A robot's base joint has a greased, hollow reducer, and the arm's cables rise through it. This tube keeps grease and cables apart. It turns with the turret, up to ±170°.

Heights are from the reducer's output face, on the joint axis:
- The tube rests on that face, round a 43 mm bore.
- The turret's counterbore above is 48.6 mm wide, with its roof at +4.55. A 44 x 2 O-ring, squeezed to 1.55 mm, seals there.
- A fast-turning sleeve of 35 mm bore surrounds the tube from -30 to -90.
- A fixed 32 x 42 x 4 lip seal sits from -90.5 to -94.5 and is pushed on from below.
- The gear case ends at -100.
- A plastic liner, 26.8 mm in diameter with a collar 36 x 2, hangs in the tube.
- 1,000 a year.

The cables want the widest bore, while the seal fixes 32 mm outside. I settle on a 27 mm bore. The 2.5 mm wall carries no load worth counting, and 1.5 mm stays free to the spinning sleeve.

The tube is turned from C45 bar, which gives the lip a steel track, and then blackened. Its lower end has a lead from 29 to 32 mm over 4 mm, about 20°, so that the seal's lip slides on without being cut.

On top, a collar 3 mm thick rests on the reducer and fits the turret's counterbore, which centres the tube. Above it, a 43.2 mm boss keeps the O-ring in place. The squeezed ring presses the collar down, so the tube needs no screws. A recess 36.4 mm wide and 2 mm deep takes the liner's collar flush.

The model, in build123d:

```python
"""Cable tube. z runs up from the underside of the robot's base, so the reducer's output face lies at z = 242."""

from build123d import *

PLAY = 0.02  # comes off a spigot's diameter: H7 on h6
LEAD_IN = 0.5
SEAL_LEAD = {30: (2.5, 3.5), 32: (3, 4), 50: (3.5, 3.2)}  # ISO 6194-1 lead of a shaft that enters a lip seal: under its track, along
WAYS = {sign + axis: Vector(*(float(axis == a) for a in "XYZ")) * int(sign + "1") for sign in "+-" for axis in "XYZ"}


def level(axis, at):
    """The sketch plane square to an axis; its u and v are the other two axes in order."""
    return {"X": Plane.YZ.offset(at), "Y": Plane.XZ.offset(-at), "Z": Plane.XY.offset(at)}[axis]


def spot(axis, at, u=0, v=0):
    return level(axis, at).from_local_coords((u, v, 0))


R1_OUT = 40
TUBE_O_RING = 44
BASE_TOP = 202
CASE_BOTTOM = 142
J1_SEAL = (32, 42, 4)
TUBE_BORE, TUBE_COLLAR, TUBE_COLLAR_D = 27, 3, 48.6
TURRET_SEAT = BASE_TOP + R1_OUT
COLLAR_TOP = TURRET_SEAT + TUBE_COLLAR
TUBE_END, TUBE_TOP = CASE_BOTTOM + 0.5, COLLAR_TOP + 1.3
LINER_COLLAR_D = 36
LINER_COLLAR = 2


def turned(axis, profile, centre=(0, 0), mode=Mode.ADD):
    """Revolves a profile of (diameter, place along the axis); a third number rounds that corner."""
    origin, way, out = spot(axis, 0, *centre), WAYS["+" + axis], level(axis, 0).x_dir
    with BuildSketch(Plane(origin, x_dir=out, z_dir=out.cross(way))) as half:
        with BuildLine():
            Polyline([(d / 2, t) for d, t, *_ in profile], close=True)
        make_face()
        for d, t, radius in (corner for corner in profile if len(corner) == 3):
            fillet(half.vertices().sort_by_distance((d / 2, t, 0))[0], radius)
    revolve(half.sketch, Axis(origin, way), mode=mode)


def steps(*runs):
    """The corners of a stepped profile from runs of (diameter, from, to)."""
    return [(d, t) for d, *ends in runs for t in ends]


def seal_track(d, start, end):
    """The runs of a shaft whose start goes through a lip seal."""
    under, along = SEAL_LEAD[round(d)]
    return (d - under, start), (d, start + along, end)


def broken(profile, size=LEAD_IN):
    """The profile with a chamfer on each outer corner that has room for one."""
    points = [Vector(d / 2, t) for d, t, *_ in profile]
    around = list(zip(points[-1:] + points[:-1], points, points[1:] + points[:1]))
    sense, out = sum(b.cross(c).Z for _, b, c in around), []
    for corner, (a, b, c) in zip(profile, around):
        outer = (b - a).cross(c - b).Z * sense > 0 and abs((b - a).dot(c - b)) < 1e-6
        roomy = b.X > 0 and min((b - a).length, (c - b).length) > 2.2 * size
        ends = [b + (p - b).normalized() * size for p in (a, c)] if outer and roomy and len(corner) == 2 else [b]
        out += [(round(2 * p.X, 3), round(p.Y, 3), *corner[2:]) for p in ends]
    return out


LINER_SEAT = TUBE_TOP - LINER_COLLAR
CABLE_TUBE = broken(steps(*seal_track(J1_SEAL[0], TUBE_END, TURRET_SEAT), (TUBE_COLLAR_D - PLAY, TURRET_SEAT, COLLAR_TOP),
                          (TUBE_O_RING - 0.8, COLLAR_TOP, TUBE_TOP), (LINER_COLLAR_D + 0.4, TUBE_TOP, LINER_SEAT), (TUBE_BORE, LINER_SEAT, TUBE_END)), 0.4)

with BuildPart() as tube:
    turned("Z", CABLE_TUBE)

result = tube.part
```
